This panel closes the front of a robot's plastic cover and carries its controls. Heights are above ground. The body there is a bow of R700, leaning back 2°; the cover, 3 mm thick, leaves an opening about 566 mm wide from 117 mm up to the deck at 206 mm, and the panel may reach behind its edge. A scanner head, which widens from 46 mm diameter at 164 mm up to 54 mm at 192 mm, stands 47 mm behind the bow's peak and must see 160° ahead at a height of 181 mm. Seen from outside, a stop button for a 22.3 mm hole sits 243 mm left of centre, and three 19 mm push buttons are grouped 243 mm right. Two light strips, 110 × 10 mm, plug in at 140 mm either side, 140 mm up. Live electrics lie behind, so it must reach UL 94 V-0, and floors are washed. 1,500 a year.

So many recesses in a curved face call for a moulding, and 1,500 a year carries the mould. I use PC-ABS V0 with 2.5 mm walls. The frame beside and below the sunk face, though, is drawn 5.5 mm thick and would show sink marks; before the mould is cut, it must be cored from behind with a groove 3 mm deep, which leaves 2.5 mm. A lip about 11 mm wide runs behind the cover's edge with a 0.12 mm gap for glue. It joins the frame only in the depth that the groove takes away, so the groove must stop 2.5 mm short of the frame's outer edge, or it cuts the lip off.

Buttons need flat seats, which the bow does not offer, so each group gets a pocket of 54 × 68 mm with a flat floor. The scanner looks out of a slot 380 × 24 mm. The slot is a pocket closed at the back, to keep water out, and is open only round the scanner's head, where a 57 mm round leaves 1.5 mm of air at the head's widest. In the pocket's lower wall the head is only about 47 mm across, so the same round would leave nearly 5 mm open there, and wash water could run in; in that wall the round is therefore 51 mm, and up the pocket's back wall it widens with the head. That still leaves 1.5 to 2 mm, which a strip of V-0 silicone foam, 3 mm thick and glued to the round's edge in the lower, back and upper walls, closes against the head. The strip is no wider than the 2.5 mm wall, so it stays out of the scanner's 160°. The middle of the face is sunk 5 mm behind bevelled edges, and two 9 mm holes there take the light strips' plugs. Pocket walls lean 1° to 3° for release, and inside corners are R1.2.

The model, in CadQuery, still lacks the groove, and leaves out the foam strip:

```python
"""Front fascia. z = 0 is the ground and x = 0 the panel's centre; the outside looks toward -y, and the bow's peak lies at y = -455."""

import math
import cadquery as cq

WIDTH, LENGTH = 650, 910
BOW_R, CORNER_R = 700, 60
BAND_Z, FASCIA_Z, SEAM_Z, DECK_Z = 80, 117, 206, 228
LEAN, SHOULDER_R = 2, 36
WALL, FASCIA_WALL, SEAM, GLUE_GAP = 3, 2.5, 0.3, 0.12
FASCIA_ROOT_R = 1.2
FASCIA_HALF, FASCIA_SPREAD, FASCIA_LIP, FASCIA_SUNK = 283, 2, 11, 5
FASCIA_PANEL, PANEL_BEVEL = (536, 72), (7, 3)  # the floor of the sunk panel, and the width of its bevelled edge
BEVEL_WALL = 3.5  # behind that edge
FACE_Z = 163  # middle of the sunk face and of the button pockets
STOP_X, STOP_Y, STOP_POCKET, STOP_HOLE = -243, -383, (54, 68), 22.3
BUTTON_AT, BUTTON_HOLE = [(x - STOP_X, FACE_Z + z) for x, z in ((-13.5, 15), (13.5, 15), (6, -15))], 19.2  # power, reset and brake release
SCAN_Z, SCAN_SLOT, SCAN_HEAD_ROOM = 181, (380, 24), [(51, 170), (57, 192)]  # the head's round: diameter and height where it starts to widen, and where it ends
LIGHT_X = 140
LIGHT_Z = 140
COVER_TOP = SEAM_Z - SEAM
SCANNER_Y = 408
BOW_Y = BOW_R - LENGTH / 2  # centre of the bow


def rods(points, d, y0, y1):
    """Cylinders along y at points (x, z), from y0 outward to y1: holes."""
    return cq.Workplane("XZ", origin=(0, y0, 0)).pushPoints(points).circle(d / 2).extrude(y0 - y1)


def slab(size, radius, origin, toward, height, taper):
    """A rounded rectangle drawn along y (toward 1 or -1) from its origin, narrowing by the taper."""
    outline = cq.Sketch().rect(*size).vertices().fillet(radius)
    return cq.Workplane(cq.Plane(origin, (1, 0, 0), (0, toward, 0))).placeSketch(outline).extrude(height, taper=taper)


def round_rooted(room, bosses, radius):
    """The room behind a moulded wall, less the bosses that stand into it on rounded roots."""
    for boss in bosses:
        surfaces = [room.faces().vals(), boss.faces().vals()]

        def is_root(edge):
            middle = cq.Vertex.makeVertex(*edge.positionAt(0.5).toTuple())
            return all(min(face.distance(middle) for face in faces) < 0.01 for faces in surfaces)

        room = room.cut(boss).edges().filter(is_root).fillet(radius)
    return room


def hull(inset):
    """The front of the body from 80 above the ground upward, from which the fascia is cut: a bowed end between round corners."""
    lean, r, top = math.radians(LEAN), SHOULDER_R - inset, DECK_Z - inset
    middle = (lean + math.pi / 2) / 2

    def turned(x, y, radius, start, end):
        u, v = radius - (r + (top - r - BAND_Z) * math.sin(lean)) / math.cos(lean), top - r  # centre of the shoulder
        return (
            cq.Workplane("XZ", origin=(x, y, 0))
            .moveTo(0, BAND_Z)
            .lineTo(radius, BAND_Z)
            .lineTo(u + r * math.cos(lean), v + r * math.sin(lean))
            .threePointArc((u + r * math.cos(middle), v + r * math.sin(middle)), (u, top))
            .lineTo(0, top)
            .close()
            .revolve(end - start, (0, 0), (0, 1))
            .rotate((x, y, 0), (x, y, 1), start)
        )

    corner_x = WIDTH / 2 - CORNER_R
    turn = math.asin(corner_x / (BOW_R - CORNER_R))
    corner_y = BOW_Y - (BOW_R - CORNER_R) * math.cos(turn)
    turn = math.degrees(turn)
    return (
        turned(0, BOW_Y, BOW_R - inset, -90 - turn, -90 + turn)
        .union(turned(corner_x, corner_y, CORNER_R - inset, -90 + turn, 0))
        .union(turned(-corner_x, corner_y, CORNER_R - inset, 180, 270 - turn))
        .intersect(cq.Workplane("XY", origin=(0, -420, 150)).box(WIDTH + 50, 160, 300))
    )


def fascia_prism(grow):
    """The fascia's outline seen from its end, drawn along y; its sides open upward."""
    half, low, spread = FASCIA_HALF + grow, FASCIA_Z - grow, FASCIA_SPREAD
    outline = (
        cq.Sketch()
        .polygon([(spread - half, low), (half - spread, low), (half, DECK_Z), (-half, DECK_Z), (spread - half, low)])
        .vertices("<Y")
        .fillet(4 + grow)
    )
    return cq.Workplane("XZ", origin=(0, -360, 0)).placeSketch(outline).extrude(140)


def sunk_panel(grow=0):
    """The fascia's recess, bevelled all round; grown by the wall, it gives the bevels behind."""
    lean = math.radians(LEAN)
    floor = BOW_R - FASCIA_SUNK - (FACE_Z - BAND_Z) * math.tan(lean)
    end, flare = math.asin(FASCIA_PANEL[0] / 2 / floor), math.atan(PANEL_BEVEL[0] / FASCIA_SUNK)
    half, deep = FASCIA_PANEL[1] / 2 + grow * math.hypot(1, PANEL_BEVEL[1] / FASCIA_SUNK), -2 * grow / FASCIA_SUNK
    plane = cq.Plane((floor, BOW_Y, FACE_Z), (math.cos(lean), 0, math.sin(lean)), (0, -1, 0))
    axis = [plane.toLocalCoords(cq.Vector(0, BOW_Y, z)).toTuple() for z in (1, 0)]
    recess = (
        cq.Workplane(plane)
        .polyline([(k * FASCIA_SUNK, s * (half + k * PANEL_BEVEL[1])) for k, s in ((deep, -1), (2, -1), (2, 1), (deep, 1))])
        .close()
        .revolve(60, *axis)
        .rotate((0, BOW_Y, 0), (0, BOW_Y, 1), -60)
    )
    for s in (-1, 1):
        a, t = s * end, s * (end + math.pi / 2 + flare)
        wall = cq.Plane((floor * math.sin(a), BOW_Y - floor * math.cos(a), FACE_Z), (0, 0, 1), (math.sin(t), -math.cos(t), 0))
        recess = recess.cut(cq.Workplane(wall).workplane(offset=grow).rect(2000, 2000).extrude(1000))
    return recess


def scanner_pocket(grow):
    """The scanner looks out of this pocket, which shuts the slot off from the inside."""
    pocket = slab([s + 2 * grow for s in SCAN_SLOT], 8 + grow, (0, -460, SCAN_Z), 1, 460 - (SCANNER_Y + 4 - grow), 1)
    return pocket.faces(">Y").edges().fillet(FASCIA_ROOT_R + grow)


def button_pocket(x, grow):
    pocket = slab([s + 2 * grow for s in STOP_POCKET], math.ceil(4 + grow), (x, STOP_Y + grow, FACE_Z), -1, 440 + STOP_Y + grow, -3)
    return pocket.faces(">Y").edges().fillet(FASCIA_ROOT_R + grow)


def fascia_room(pockets):
    """All that lies behind a fascia."""
    bosses = [button_pocket(x, FASCIA_WALL) for x in pockets]
    room = (
        round_rooted(hull(WALL + FASCIA_WALL), bosses, FASCIA_ROOT_R)
        .cut(sunk_panel(BEVEL_WALL))
        .union(round_rooted(hull(FASCIA_SUNK + FASCIA_WALL), bosses, FASCIA_ROOT_R))
    )
    room = round_rooted(room, [scanner_pocket(FASCIA_WALL)], FASCIA_ROOT_R)
    (low, z0), (high, z1) = SCAN_HEAD_ROOM
    head = (  # follows the scanner's head, so that a foam strip can close the gap
        cq.Workplane("XZ", origin=(0, -SCANNER_Y, 0))
        .polyline([(0, FASCIA_Z), (low / 2, FASCIA_Z), (low / 2, z0), (high / 2, z1), (high / 2, SEAM_Z), (0, SEAM_Z)])
        .close()
        .revolve(360, (0, 0), (0, 1))
    )
    return room.union(head)


def fascia_blank(pockets):
    """A sunk panel in a raised frame, with a lip that lies behind the side cover."""
    frame = fascia_prism(0).intersect(hull(0))
    beside = (  # beside the opening, the lip ends 6 below the deck
        cq.Workplane("XY", origin=(0, 0, SEAM_Z - 2 * WALL))
        .pushPoints([(side * (FASCIA_HALF + 21), 0) for side in (-1, 1)])
        .rect(40, LENGTH)
        .extrude(DECK_Z - SEAM_Z + 2 * WALL)
    )
    fascia = fascia_prism(FASCIA_LIP).intersect(hull(WALL + GLUE_GAP)).cut(beside).union(frame).cut(sunk_panel())
    for x in pockets:
        fascia = fascia.cut(button_pocket(x, 0))
    tilt = math.radians(0.55)
    top = cq.Plane((0, STOP_Y + 5, COVER_TOP), (1, 0, 0), (0, -math.sin(tilt), math.cos(tilt)))
    return (
        fascia.cut(cq.Workplane(top).rect(2000, 2000).extrude(1000))
        .cut(fascia_room(pockets))
        .cut(rods([(STOP_X, FACE_Z)], STOP_HOLE, STOP_Y + 5, STOP_Y))
    )


result = (
    fascia_blank([STOP_X, -STOP_X])
    .cut(scanner_pocket(0))
    .cut(rods(BUTTON_AT, BUTTON_HOLE, STOP_Y + 5, STOP_Y))
    .cut(rods([(-LIGHT_X, LIGHT_Z), (LIGHT_X, LIGHT_Z)], 9, -400, -460))  # sockets of the light strips
)
```
